A sealed robot hull holds its electronics on one removable part, which must also carry their heat away. Millimetres from the hull's middle, x across, y lengthwise.

- Rests on four metal shelves, x ±23 to ±84, y ±59.5 to ±68, which are the heat sink. The two at each end belong to one carrier. M3 threads at (±42,±64) and (±63,±64).
- Two drive boards, 116×35, holes 76×26, centred at (0,5) and (0,42). Their drivers heat pads at x ±22.
- Power board on rubber mounts, holes 102×42, centred at (0,−38).
- Processor 64×33, holes 57×26, at (−49,−38). Radio 25×40, holes 18×33, at (68.5,−39). Both give off heat downward.
- All boards take M3 screws.
- A battery plug, 5×10, rises at (10.3,−22). A cable plug, 10 wide across y, is tied down at (18,−52).
- Keep clear: pillars 7 wide at (±28,64), posts 13 wide at (±89,−50) and (±89,52), the carriers' screw heads 7 wide at (±79,±64).
- 150 a year.

Heat decides the material: 6061 sheet, 2 mm thick, laser cut and left flat.

The main field is 140 × 119 mm. At each end two tabs, 35 mm wide, run out to y ±67.5 and lie on the shelves under the eight screws, so heat leaves close to where it is clamped. Between the tabs the edge stops at y ±59.5, which clears the pillars. Processor and radio reach x ±81, so the sheet widens to 163 mm beside them only, and its edge at 81.5 still passes the posts.

Twenty holes of 4.2 mm take pressed-in M3 standoffs for all the boards, which leaves room for thermal pads underneath. The four at x ±77.5 stand only 4 mm from the side edge, where such standoffs want about 6 mm, and the radio's two are as near to the edges at y −59.5 and −18.5. At two of the four the posts leave no room for a wider sheet. So all four are pressed in with the sheet in a steel nest, which has a stop against each of these near edges; left free, the edge would bulge and they would hold less well. The screw holes are 3.8 mm, to allow for error between two separate carriers. An 11.2 × 16.2 mm window lets the battery plug through, and the cable tie passes through a slot and an open notch, 2.4 mm deep, in the sheet's edge.

CAD program (OpenSCAD, mm):

```openscad
// Board tray.

$fn = 96;

AXLE_Y = 93;  // half the wheelbase
PLUG_X = 10.3;
PLUG_Y = -22;
PLUG_W = 5.2;
PLUG_L = 10.2;
CARRIER_W = 50;
SHELF_HOLE_Y = 29;
TRAY_FOOT_XS = [42, 63];
TRAY_T = 2;
TRAY_W = 140;
TRAY_L = 119;
TRAY_TAB = 35;
TRAY_WINGS = [163, 41];
TRAY_HOLE = 3.8;
STANDOFF_HOLE = 4.2;
DRIVE_HOLES = [76, 26];
DRIVE_YS = [5, 42];
POWER_HOLES = [102, 42];
POWER_Y = -38;
PROCESSOR_HOLES = [57, 26];
PROCESSOR_AT = [-49, -38];
RADIO_HOLES = [18, 33];
RADIO_AT = [68.5, -39];
SUPPLY_AT = [18, -52];
TIE_W = 2.5;

// The four corners of a hole pattern.
function grid(size, at = [0, 0]) =
    [for (s = [1, -1], t = [1, -1]) at + [s * size[0], t * size[1]] / 2];

TRAY_SCREWS = [for (x = TRAY_FOOT_XS) each grid([2 * x, 2 * (AXLE_Y - SHELF_HOLE_Y)])];
DRIVE_SCREWS = [for (y = DRIVE_YS) each grid(DRIVE_HOLES, [0, y])];
MODULE_SCREWS = concat(grid(PROCESSOR_HOLES, PROCESSOR_AT), grid(RADIO_HOLES, RADIO_AT));
BUFFERS = grid(POWER_HOLES, [0, POWER_Y]);
STANDOFFS = concat(DRIVE_SCREWS, MODULE_SCREWS, BUFFERS);  // the four at x +-77.5 are pressed in with stops against the edges 4 mm away

// Rounds the outer and inner corners of a profile.
module rounded(r) {
    offset(r = r) offset(r = -2 * r) offset(delta = r) children();
}

module outline() {
    difference() {
        union() {
            square([TRAY_W, TRAY_L], center = true);
            for (s = [1, -1])  // on the carriers' shelves, which take its heat through a film of paste
                translate([s * (TRAY_W - TRAY_TAB) / 2, 0])
                    square([TRAY_TAB, 2 * AXLE_Y - CARRIER_W - 1], center = true);
            translate([0, (TRAY_WINGS[1] - TRAY_L) / 2])
                square(TRAY_WINGS, center = true);
        }
        translate([PLUG_X, PLUG_Y])  // room for the battery plug
            square([PLUG_W + 6, PLUG_L + 6], center = true);
    }
}

linear_extrude(TRAY_T)
    difference() {
        rounded(2) outline();
        for (s = [1, -1])  // for the supply plug's tie
            translate([SUPPLY_AT[0], SUPPLY_AT[1] + s * (PLUG_L + 3) / 2])
                square([TIE_W + 1.5, 3], center = true);
        for (p = TRAY_SCREWS)
            translate(p) circle(d = TRAY_HOLE);
        for (p = STANDOFFS)
            translate(p) circle(d = STANDOFF_HOLE);
    }
```
